- A closed box on top of a servo motor in which its power, brake and earth wires turn toward a common outlet.
- Datum: the outlet's axis on the motor's flat top; "rear" is away from the shaft end.
- Outlet: a rubber grommet that snaps into a 15 mm hole in a 2.5 mm wall, facing up.
- Under the box: three 3 mm wires rise 5 mm in front of the datum; two 1.6 mm wires rise 22 mm behind it; an earth screw, 6.7 mm high with its lug, stands 22 mm behind and 9 mm to one side.
- M3 threads at 0 and 30 mm behind, 15 mm to each side. They are open to the motor's inside, so each screw has a soft iron sealing ring, 6 mm across and 1 mm thick, under its head.
- A 2 mm rubber gasket lies between; it should be squeezed by a quarter, however hard the screws are pulled.
- Room: 60 mm wide; the motor's housing ends 39 mm behind the datum.
- IP65, coolant. 4,000 a year.

A box with 2.5 mm walls, four screw bosses and a cored outlet is a typical small die casting, so it is A380, painted. Draft of 1.5° outside and 3° inside lets it leave the die, and the outlet hole needs no drilling.

It measures 50.5 × 39 × 15 mm. That encloses all the wire holes and the earth screw, and ends 4.5 mm short of the housing's rear edge. The wires have 12.5 mm of depth, plus the gasket, in which to bend.

The gasket's squeeze can't be left to the screws. Round each screw a land 5.4 mm across stands 1.5 mm below the rim and meets the motor metal to metal, so 2 mm of rubber always ends at 1.5 mm. Rim and lands are milled in one set-up, which keeps that difference true. The bosses merge with the side walls, and the rim leaves room for rubber all round each land. The gasket can't close the screw holes themselves, which lead down into the motor; the sealing rings under the heads do that, on the flat roof.

The model, in build123d:

```python
"""Terminal block.

The origin is the middle of the open rim, 9.25 mm behind the outlet's axis and 1.5 mm above the motor's top; x points toward the shaft end and z up.
POWER_AT and BLOCK_AT are places along the shaft, from the motor's mounting face.
"""

import math
from build123d import *

STOCK = 0.5  # on cast faces that are machined
DRAFT = 1.5
CORE_DRAFT = 3
CLEAR = {2.5: 2.9, 3: 3.4, 4: 4.5, 5: 5.5, 6: 6.6}
BLOCK, BLOCK_AT, BLOCK_WALL = (50.5, 39, 15), -144.25, 2.5
GASKET_T, SQUEEZE = 2, 0.25  # the thinnest sheet, 1.8, is still squeezed by a sixth
LAND_D, LAND_H = 5.4, GASKET_T * (1 - SQUEEZE)  # a land round each screw, milled with the rim, sets the squeeze
POWER_AT = -135
BLOCK_HOLES = [(x - BLOCK_AT, y) for x in (POWER_AT, POWER_AT - 30) for y in (15, -15)]
BLOCK_BOSS_D = 7
GROMMET_HOLE = 15


def slope(angle):
    return math.tan(math.radians(angle))


def outline(points, plane=Plane.XY):
    """A closed outline with its corner radii."""
    with BuildSketch(plane) as flat:
        Polygon(*[p[:2] for p in points], align=None)
        for radius in {p[2] for p in points if len(p) > 2}:
            corners = [Vector(p[:2]) for p in points if p[2:] == (radius,)]
            fillet([v for v in flat.vertices() if any((Vector(v) - c).length < 1e-4 for c in corners)], radius)
    return flat.sketch


def section(points):
    """The half section of a round piece."""
    return outline(points, Plane.XZ)


def post(d, z0, z1, angle):
    """A round boss or core pin that is d across at z1, its tip, and widens toward z0."""
    with BuildPart() as body:
        revolve(section([(0, z0), (d / 2 + abs(z1 - z0) * slope(angle), z0), (d / 2, z1), (0, z1)]), Axis.Z)
    return body.part


def drafted(flat, height, angle, radius=0):
    """A prism on that sketch whose walls lean in, its tip's edges rounded; a negative height goes toward -z."""
    with BuildPart() as prism:
        extrude(flat, abs(height), dir=(0, 0, math.copysign(1, height)))
        neutral = Plane((0, 0, flat.bounding_box().min.Z), z_dir=(0, 0, math.copysign(1, height)))
        draft(prism.faces().filter_by(lambda f: abs(f.normal_at().Z) < 0.5), neutral, angle)
        if radius:
            fillet(prism.faces().sort_by(Axis.Z)[-1 if height > 0 else 0].edges(), radius)
    return prism.part


POWER_ON_BLOCK = (POWER_AT - BLOCK_AT, 0)


def block_opening(grow=0):
    """The room in the block, between its screw bosses."""
    with BuildSketch() as opening:
        Rectangle(BLOCK[0] - 2 * BLOCK_WALL - 2 * grow, BLOCK[1] - 2 * BLOCK_WALL - 2 * grow)
        for x, y in BLOCK_HOLES:
            reach = (x + BLOCK_AT < POWER_AT) * BLOCK_BOSS_D
            with Locations((x - reach / 2, y + math.copysign(BLOCK_BOSS_D / 2, y))):
                RectangleRounded(BLOCK_BOSS_D + reach + 2 * grow, 2 * BLOCK_BOSS_D + 2 * grow, BLOCK_BOSS_D / 2 - 0.5, mode=Mode.SUBTRACT)
        sharp = [v for v in opening.vertices() if abs(abs(v.X) - BLOCK[0] / 2 + BLOCK_WALL + grow) < 1e-4 or abs(abs(v.Y) - BLOCK[1] / 2 + BLOCK_WALL + grow) < 1e-4]
        fillet(sharp, 1.5)
    return opening.sketch


def block_casting():
    with BuildPart() as casting:
        with BuildSketch(Plane.XY.offset(-STOCK)):
            RectangleRounded(*BLOCK[:2], 1)
        extrude(amount=BLOCK[2] + STOCK, taper=DRAFT)
        fillet(casting.faces().sort_by(Axis.Z)[-1].edges(), 0.4)
        with Locations((0, 0, -STOCK)):
            add(drafted(block_opening(), BLOCK[2] + STOCK - BLOCK_WALL, CORE_DRAFT, 0.6), mode=Mode.SUBTRACT)
        with Locations(POWER_ON_BLOCK):
            add(post(GROMMET_HOLE, BLOCK[2] - BLOCK_WALL, BLOCK[2], CORE_DRAFT), mode=Mode.SUBTRACT)
        with Locations(*BLOCK_HOLES):
            add(post(LAND_D + STOCK, 0, -LAND_H - STOCK, CORE_DRAFT))
    return casting.part


with BuildPart() as block:
    add(block_casting())
    split(bisect_by=Plane.XY, keep=Keep.TOP)
    with Locations(*BLOCK_HOLES):
        Cylinder(LAND_D / 2, LAND_H, align=(Align.CENTER, Align.CENTER, Align.MAX))
        Hole(CLEAR[3] / 2)

result = block.part
```
